- Hangs the right leg of a load-carrying exoskeleton from its pelvic arm on a fore-aft hinge, and stops the leg's sideways swing both ways.
- Datum: the hinge axis, at the leg link's mid-thickness.
- Link: 24 mm over its bush flanges; swings 20° outward.
- Inward stop: the link's horn, 63.5 mm high, pushes outward on an M10 × 25 screw 45 mm up, its tip 15 mm outboard.
- Outward stop: the link's spur rises against a 10 × 8 × 4 mm pad, its upper face 16 mm up, its centre 24.5 mm outboard. Fingers must be kept out from the outer side.
- Pin: 15 mm, 38.2 mm under its head, then 15 mm of M10 thread.
- Arm: bore 25.7 mm from 28 mm behind; vertical M6 bolts at 62 and 75 mm.
- Front guard: M4 screws 27 mm outboard, 23 and 51 mm up.
- Load: 981 N and 245 N m of roll; 20 a year.

The roll gives 245 / 0.045 = 5.4 kN on the stop screw. I mill the yoke from one block of 7075-T6, so no joint lies between hinge and stop.

Two cheeks stand 24.2 mm apart, leaving 0.2 mm of play. The front one is 5.9 mm thick. The rear one is 11.9 mm, because the pin's shoulder seats inside it and its thread runs on into the spigot.

A bridge 13.5 mm thick and 41 mm high joins the cheeks and holds the stop screw. Less the screw's hole, it bends at about 35 MPa. Below it the metal thins to a 2.5 mm skirt, which makes room for the spur and shuts off the outward stop.

The 25.4 mm spigot has 56 mm of bond in the arm. The roll shears the adhesive at about 4.3 MPa, and the two bolts back it up. A 4 mm fillet eases the spigot's root, and a 14 mm bore lightens its end.

CAD program (FreeCAD, mm):

```python
"""Right hip yoke."""

import math
import FreeCAD as App
import Part
from FreeCAD import Vector

X, Y, Z = Vector(1, 0, 0), Vector(0, 1, 0), Vector(0, 0, 1)
XY, YZ, XZ = App.Rotation(), App.Rotation(Y, Z, X), App.Rotation(X, Z, -Y)
PITCH = {3: 0.5, 4: 0.7, 5: 0.8, 6: 1, 8: 1.25, 10: 1.5, 12: 1.75}
LEAD = 0.5  # lead-in of seats and pins


def oblong(x0, x1, y0, y1, r):
    return [(x0, y0, r), (x1, y0, r), (x1, y1, r), (x0, y1, r)]


def bend_at(before, corner, after):
    """Where the arc of a corner (x, y, radius) starts, has its middle and ends."""
    a, b, c = (Vector(p[0], p[1], 0) for p in (before, corner, after))
    inward, onward = (b - a).normalize(), (c - b).normalize()
    half = inward.getAngle(onward) / 2
    reach = corner[2] * math.tan(half)
    middle = b + (onward - inward).normalize() * (corner[2] * (1 / math.cos(half) - 1))
    return b - inward * reach, middle, b + onward * reach


ARM_FRONT = 28
YOKE_BOLTS = (62, 75)
BUSH = dict(bore=15, d=17, length=9, flange=23, lip=1)  # ISO 3547 flanged bush
LINK_T = 22
HIP_PLAY = 0.1
STOP_R = 45
STOP_SCREW = (10, 25)
YOKE_FACE = LINK_T / 2 + BUSH["lip"] + HIP_PLAY
YOKE_FRONT, YOKE_REAR, YOKE_R, YOKE_ROOT, YOKE_SPIGOT_D, YOKE_END = -18, 24, 17, 3, 25.4, 84  # the spigot is bonded with epoxy; the bolts clock it and back it up
BRIDGE_Y, BRIDGE_Z, SKIRT_T, SKIRT_Z, BAY_CORNER = (-34, -20.5), (16, 57), 2.5, -4, 6.5  # the bridge joins the yoke's two cheeks; its skirt shuts in the abduction stop
YOKE_OUTLINE = [
    (BRIDGE_Y[0], SKIRT_Z, 3),
    (-9, -YOKE_R, YOKE_R),
    (YOKE_R, -YOKE_R, YOKE_R),
    (YOKE_R, 12, YOKE_R),
    (-13, BRIDGE_Z[1], 8),
    (BRIDGE_Y[0], BRIDGE_Z[1], 1),
]
HIP_GUARD_SCREWS = [(-27, 23), (-27, 51)]
PIN_SEAT = 20
# at, along, d, depth, kind, lead
YOKE_HOLES = [
    (Vector(YOKE_FRONT, 0, 0), X, BUSH["bore"], PIN_SEAT - YOKE_FRONT, "bored", LEAD),
    (Vector(PIN_SEAT, 0, 0), X, 10, 18, "blind tapped", 0),
    *((Vector(YOKE_FRONT, y, z), X, 4, 7.5, "blind tapped", 0) for y, z in HIP_GUARD_SCREWS),
    (Vector(YOKE_END, 0, 0), -X, 14, 38, "flat", 0),
    (Vector(0, BRIDGE_Y[1], STOP_R), -Y, STOP_SCREW[0], BRIDGE_Y[1] - BRIDGE_Y[0], "tapped", 0),
    *((Vector(x, 0, YOKE_SPIGOT_D), -Z, 6.4, 2 * YOKE_SPIGOT_D, "drilled", 0) for x in YOKE_BOLTS),
]


def outline(corners):
    """A closed face through corners (x, y, radius)."""
    bends = [bend_at(corners[i - 1], corner, corners[(i + 1) % len(corners)]) for i, corner in enumerate(corners)]
    edges = []
    for i, (start, middle, end) in enumerate(bends):
        edges.append(Part.LineSegment(bends[i - 1][2], start).toShape())
        edges.append(Part.Arc(start, middle, end).toShape())
    return Part.Face(Part.Wire(edges))


def slab(corners, plane, start, end):
    solid = outline(corners).extrude(Vector(0, 0, end - start))
    solid.Placement = App.Placement(plane.multVec(Vector(0, 0, start)), plane)
    return solid


def spigot(x, d, length, root):
    """A boss along X, with a fillet round its foot and a chamfer at its end."""
    r = d / 2
    foot, top = Vector(x, r + root, 0), Vector(x + root, r, 0)
    middle = Vector(x + root, r + root, 0) - Vector(1, 1, 0) * (root * math.sqrt(0.5))
    sides = Part.makePolygon([
        foot,
        Vector(x, 0, 0),
        Vector(x + length, 0, 0),
        Vector(x + length, r - LEAD, 0),
        Vector(x + length - LEAD, r, 0),
        top,
    ])
    profile = Part.Wire(sides.Edges + [Part.Arc(top, middle, foot).toShape()])
    return Part.Face(profile).revolve(Vector(x, 0, 0), X, 360)


def tap_drill_depth(d, depth):
    return depth + 2 * PITCH[d]


def drill(body, bores):
    for at, along, d, depth, kind, lead in bores:
        body = body.cut(Part.makeCylinder(d / 2, depth, at, along))
        if kind == "blind tapped":
            body = body.cut(Part.makeCylinder((d - PITCH[d]) / 2, tap_drill_depth(d, depth), at, along))
        if lead:
            body = body.cut(Part.makeCone(d / 2 + lead, d / 2, lead, at, along))
    return body


def make_left_hip_yoke():
    (outer, inner), (low, high) = BRIDGE_Y, BRIDGE_Z
    body = slab(YOKE_OUTLINE, YZ, YOKE_FRONT, YOKE_REAR)
    body = body.fuse(spigot(YOKE_REAR, YOKE_SPIGOT_D, YOKE_END - YOKE_REAR, ARM_FRONT - YOKE_REAR)).removeSplitter()
    body = body.cut(slab(oblong(-YOKE_FACE, YOKE_FACE, inner, 2 * YOKE_R, YOKE_ROOT), XY, -YOKE_R, high))
    bay = slab(oblong(-YOKE_FACE, YOKE_FACE, -2 * YOKE_R, low, BAY_CORNER), XZ, 0, -outer - SKIRT_T)
    floor = [e for e in bay.Edges if abs(e.CenterOfMass.y - (outer + SKIRT_T)) < 0.001]
    bay = bay.makeFillet(YOKE_ROOT, floor)
    body = body.cut(bay).removeSplitter()
    return drill(body, YOKE_HOLES).removeSplitter()


piece = make_left_hip_yoke()

result = piece.mirror(Vector(0, 0, 0), Y)
Part.show(result)
```
